One piece should carry the last three planets of a steering reducer and, at its other end, the output pinion. Datum: its axis, with 0 at the mounting plate's top, up positive.

- Planets: on 8 mm hardened pins at radius 13.25, from 24 to 35. The ring gear round them is 41.1 mm over its tooth tips.
- A 695 bearing (13 mm outside, 4 wide), from 19.5 to 23.5 on the axis, guides the stage above.
- Two 30202 bearings (bore 15): the inner rings' outer ends are at -6.75 and 16.75.
- Pinion: bore 14, 5 mm key, from -28.5 to -6.75, held by a washer and an M5 screw. Its teeth mesh at -20.

Peak torque is 45 N m, and the pinion is pushed sideways with 2.5 kN. It runs in grease and reverses all day. 600 a year.

Shaft and planet plate are one piece, so no joint between them has to carry the reversing 45 N m. It is turned from quenched and tempered 42CrMo4, and the bearing and pinion seats are ground.

The pinion hangs below the bearings. At the lower bearing's end its force bends the 14 mm shaft with 2,500 x 0.01325 = 33 N m. That is about 123 MPa, with 84 MPa of shear from the torque, before the keyseat's notch.

The plate is 40 mm across, which leaves 0.55 mm inside the ring gear, and 6.5 mm thick. Each pin carries 45 / (3 x 0.01325) = 1,130 N. Its hole is reamed 0.02 mm tight, and keeps 2.75 mm of steel both to the plate's edge and to the pocket of the guide bearing. That is thin, but the load runs along the circle, not across those walls.

A shoulder of 20 mm stops the upper bearing 0.25 mm short of the plate. The shaft ends at -28, half a millimetre inside the pinion, so the washer clamps the pinion and not the shaft.

The model, in CadQuery:

```python
"""Output carrier."""

import cadquery as cq

K5 = 0.01
SNUG = 0.02
LEAD = 0.5  # lead-in chamfer
PITCH = {2: 0.4, 3: 0.5, 4: 0.7, 5: 0.8, 6: 1}
KEY = {5: (5, 3, 2.3), 6: (6, 3.5, 2.8), 8: (7, 4, 3.3)}  # DIN 6885: height, depth in the shaft, depth in the hub
BALL_BEARING = {"6204": (20, 47, 14), "6001": (12, 28, 8), "695": (5, 13, 4)}
TAPER_BEARING = {"32005": (25, 47, 15, 11.5, 15), "30202": (15, 35, 11.75, 10, 11)}  # ISO 355: d, D, T, C, B
INTERNAL_GEAR = (0.5, 84, 0, 25, -0.03)
SECOND_PLANET = (0.5, 31, 0, 25, 0.03)


def centres(a, b, sign=1):
    return a[0] * (a[1] + sign * b[1]) / 2


PINION_Z = (-28.5, -12)
OUT_D, _, OUT_T, _, _ = TAPER_BEARING["30202"]
_, GUIDE_D, GUIDE_W = BALL_BEARING["695"]
OUT_MID = 5
PINION_BORE, PINION_KEY, END_TAP = 14, (5, 20, -17), 12.5
OUT_PLATE = (40, 17, 23.5)
SECOND_CAGE = (8, 11, 10)
SECOND_PINS = centres(INTERNAL_GEAR, SECOND_PLANET, -1)  # radius of the pin circle
OUT_CONES = (OUT_MID - OUT_T, OUT_MID + OUT_T)
OUT_JOURNAL, PINION_JOURNAL = OUT_D + K5, PINION_BORE + SNUG  # the pressed hub holds 80 N m without its key; the peak is 45
EDGE = 0.3  # chamfer of the other edges

bottom, shoulder = PINION_Z[0] + 0.5, OUT_CONES[0] + 0.5
plate_r, guide_r = OUT_PLATE[0] / 2, (GUIDE_D - K5) / 2
seat = OUT_PLATE[2] - GUIDE_W

OUTPUT_CARRIER = [
    (0, bottom),
    (PINION_JOURNAL / 2 - LEAD, bottom),
    (PINION_JOURNAL / 2, bottom + LEAD),
    (PINION_JOURNAL / 2, shoulder),
    (OUT_JOURNAL / 2 - EDGE, shoulder),
    (OUT_JOURNAL / 2, shoulder + EDGE),
    (OUT_JOURNAL / 2, OUT_CONES[1]),
    (10, OUT_CONES[1]),
    (10, OUT_PLATE[1]),
    (plate_r - EDGE, OUT_PLATE[1]),
    (plate_r, OUT_PLATE[1] + EDGE),
    (plate_r, OUT_PLATE[2] - EDGE),
    (plate_r - EDGE, OUT_PLATE[2]),
    (guide_r + EDGE, OUT_PLATE[2]),
    (guide_r, OUT_PLATE[2] - EDGE),
    (guide_r, seat),
    (5, seat),
    (5, seat - 1),
    (0, seat - 1),
]

piece = cq.Workplane("XZ").polyline(OUTPUT_CARRIER).close().revolve(360, (0, 0, 0), (0, 1, 0))

pins = (
    cq.Workplane("XY", origin=(0, 0, OUT_PLATE[2]))
    .polarArray(SECOND_PINS, 0, 360, 3)
    .circle((SECOND_CAGE[0] - SNUG) / 2)
    .extrude(OUT_CONES[1] - OUT_PLATE[2])
)

# Blind thread, drilled three pitches deeper.
end = cq.Workplane("XY", origin=(0, 0, bottom))
thread = end.circle(5 / 2).extrude(END_TAP)
drill = end.circle((5 - PITCH[5]) / 2).extrude(END_TAP + 3 * PITCH[5])

width, length, middle = PINION_KEY
keyseat = (
    cq.Workplane("YZ", origin=(PINION_BORE / 2 - KEY[width][1], 0, 0))
    .center(0, middle)
    .slot2D(length, width, 90)
    .extrude(PINION_BORE)
)

result = piece.cut(pins).cut(thread).cut(drill).cut(keyseat)
```
